When a vehicle's side hatch swings down through 90° and lies open, a 6.5 kg battery is pulled out over it by hand, and something must carry the battery clear of the hatch's 1.5 mm sheet and of a handle that stands 9.5 mm proud of its inner face, within 51 mm of the middle. The battery's shelf is then 17 mm above that inner face, and with the hatch shut there are 18 mm of free depth behind it. Two such supports go on each of two hatches, 800 a year, in the 82 mm between 14 and 96 mm from the hinge's axis. At 96 mm they meet a rib across the hatch, 14 mm deep, over which the battery slides too.

Two narrow rails on edge carry the battery with little friction and stiffen the thin sheet as well. Each is a flat strip of 3 mm S235, laser-cut, welded on edge to the hatch and coated with it. It needs no bending, and a worn edge can be touched up.

The depth of 14 mm sits between the limits. It holds the battery 4.5 mm above the handle's back, stays within the 18 mm behind the shut hatch, and lies 3 mm below the shelf, so the battery steps down on its way out and never catches. Going back in, it has to be lifted over that step.

The strip uses the full 82 mm of length. At the hinge end its upper edge slopes away by 4 mm over 8 mm, with rounded corners. Even if the battery's whole 64 N rests on one runner, the load runs straight down the strip into its weld.

CAD program (build123d, mm):

```python
"""Hatch runner. Flush with the rib: the battery slides out on two of them when the hatch lies open. With the hatch shut, X points inward from the sheet's inner face and Y up; Y = 0 lies 14 mm from the hinge's axis."""

from build123d import *

HINGE_X = 164
HATCH_RIB, HATCH_RIB_Z = (2 * HINGE_X, 14, 3), 286
RUNNER_Z = 204


def figure(points, plane=Plane.XY):
    """A closed outline. A third number rounds that corner; a negative one chamfers it."""
    with BuildSketch(plane) as sketch:
        with BuildLine():
            Polyline([p[:2] for p in points], close=True)
        make_face()
        for x, y, size in (p for p in points if len(p) > 2):
            corner = sketch.vertices().sort_by_distance((x, y, 0))[0]
            fillet(corner, size) if size > 0 else chamfer(corner, -size)
    return sketch.sketch


depth, top = HATCH_RIB[1], HATCH_RIB_Z - RUNNER_Z
with BuildPart() as part:
    extrude(figure([(0, 0), (depth - 4, 0, 2), (depth, 8, 10), (depth, top), (0, top)]), HATCH_RIB[2])

result = part.part
```
